A toothed bar holds a 35 mm wide AT5 belt end from below; design the piece that keeps the belt's teeth down in it. It is needed 1000 times a year, two per linear axis, one for each belt end. Measure x from the belt's cut end and heights from two seats on the carriage, which lie either side of a 36 mm wide way, inside walls 57.5 mm apart. The belt's back is 3.6 mm below the seats, and the bar's teeth run from x = 0 to 70. M4 threads in the seats lie at x = 8 and 45, 23 mm either side of the centre. The end pulls with up to 1610 N on flanks that lean 25 degrees. Fixed shelves pass 7 mm above the seats. In an overrun everything beyond x = 60 enters a window 41 mm wide, with its top 6.5 mm above the seats.

The leaning flanks try to lift the belt with up to 1610 x tan 25° = 750 N, about 190 N for each of four M4 screws.

I mill the pad from 6061-T6 flat bar. Wings 5 mm thick rest on the seats, and a tongue 35 mm wide reaches 3.85 mm down. That squeezes the belt's back by 0.25 mm, set by the step and not by how hard the screws are tightened. Tongue and wings are therefore cut in one set-up.

The pad is 57 mm wide as far as x = 54, then narrows to a 35 mm nose that fits the window. The nose reaches x = 70 to cover the last teeth. It is 8.85 mm thick there, stiff enough to stand 25 mm past the last screws.

Countersunk heads keep the top flat, 2 mm below the shelves. The pad starts at x = 0.5, so two of them don't touch.

The model, in OpenSCAD:

```openscad
// Clamp pad. One for each end of the belt: its wings seat on the carriage at z = 0, and its tongue squeezes the belt's back.

$fn = 96;
eps = 0.01;

CLEAR_M4 = 4.5;
DECK_Z = 72;  // passes under the lid's shelves
PAD_SEAT_Z = 67;
AT5_PITCH = 5;
AT5_CORD = 0.61;
AT5_BACK = 1.5;
MAIN_TEETH = 22;
MAIN_BELT_W = 35;
SHAFT_Z = 45;

function pitch_r(teeth) = teeth * AT5_PITCH / (2 * PI);
function tip_r(teeth) = pitch_r(teeth) - AT5_CORD;

BELT_Z = SHAFT_Z + tip_r(MAIN_TEETH);
END_TEETH = 14;
CLAMP_L = 2 * END_TEETH * AT5_PITCH;
PAD_X = [0.5, CLAMP_L / 2];
PAD_W = 57;
PAD_WING_X = 54;
PAD_R = 4.5;
PAD_SINK_D = 9.4;
BELT_SQUEEZE = 0.25;
PAD_T = DECK_Z - PAD_SEAT_Z;
PAD_TONGUE = PAD_SEAT_Z - BELT_Z - AT5_BACK + BELT_SQUEEZE;
PAD_HOLES = [for (s = [-1, 1]) for (x = [8, 45]) [x, s * 23]];

module pad_outline() {
    // Rounds only the inner corners, where the wings meet the tongue
    offset(r = -PAD_R) offset(delta = PAD_R)
        polygon([
            [PAD_X[0], -PAD_W / 2],
            [PAD_WING_X, -PAD_W / 2],
            [PAD_WING_X, -MAIN_BELT_W / 2],
            [PAD_X[1], -MAIN_BELT_W / 2],
            [PAD_X[1], MAIN_BELT_W / 2],
            [PAD_WING_X, MAIN_BELT_W / 2],
            [PAD_WING_X, PAD_W / 2],
            [PAD_X[0], PAD_W / 2]
        ]);
}

// Countersunk at 90 degrees, with its head at z = PAD_T
module screw_hole() {
    sink = (PAD_SINK_D - CLEAR_M4) / 2;
    translate([0, 0, -eps])
        cylinder(h = PAD_T + 2 * eps, d = CLEAR_M4);
    translate([0, 0, PAD_T - sink])
        cylinder(h = sink + eps, r1 = CLEAR_M4 / 2, r2 = PAD_SINK_D / 2 + eps);
}

difference() {
    union() {
        linear_extrude(PAD_T) pad_outline();
        translate([PAD_X[0], -MAIN_BELT_W / 2, -PAD_TONGUE])
            cube([PAD_X[1] - PAD_X[0], MAIN_BELT_W, PAD_TONGUE + eps]);
    }
    for (p = PAD_HOLES)
        translate(p) screw_hole();
}
```
